Design the piece that joins a mower's lift arms to its front tool. One per machine, 60 a year.

Measure s down the tool's sloping back from its top fold, and y from the middle. The piece lies against that back. The fold's inner radius ends at s = 17, and cheeks on the tool stand at y = ±404. Six M12 bolts pass into the tool at s = 140 and 290, y = -200, 0 and 200.

Four arm plates, each 8 mm thick, stand on the rear face at y = ±273 and ±357, from s = 34 to 340. They are S355 and join it for good.

With the heaviest tool, each of the three upper bolts pulls about 1.3 kN at rest. Keep a factor of three to yield, for jolts. It works outdoors, and tools are changed in the field.

The upper bolts pull between the inner arms, which stand 538 mm apart. Taken as a beam fixed at both arms, the plate sees 165 Nm there. If a strip 150 mm high carries it, 8 mm of plate has a section modulus of 1,600 mm³ and sees 103 MPa. Three times that is 310 MPa: too much for S235, but within the 355 MPa of S355. The same steel as the arms also welds to them without trouble.

The plate is 800 mm wide, which leaves 4 mm to each cheek when the tool is offered up. It starts at s = 18, just clear of the fold's radius, and ends at s = 345, so each arm has plate beyond both ends of its weld.

The outline, its 10 mm corner radii and six 13.5 mm holes are laser-cut in one go. It stays flat and needs no machining.

The part in CadQuery (millimetres):

```python
"""Toolbar."""

import cadquery as cq

CLEAR = {6: 6.6, 8: 9, 10: 11, 12: 13.5, 16: 17.5}  # clearance holes, ISO 273 medium
TOOLBAR_T, TOOLBAR_W, TOOLBAR_SPAN = 8, 800, (18, 345)
HITCH_BOLTS = [(s, y) for s in (140, 290) for y in (-200, 0, 200)]


top, bottom = TOOLBAR_SPAN
bar = (
    cq.Workplane("XY")
    .center((top + bottom) / 2, 0)
    .rect(bottom - top, TOOLBAR_W)
    .extrude(TOOLBAR_T)
    .edges("|Z")
    .fillet(10)
)
holes = cq.Workplane("XY").pushPoints(HITCH_BOLTS).circle(CLEAR[12] / 2).extrude(TOOLBAR_T)

result = bar.cut(holes)
```
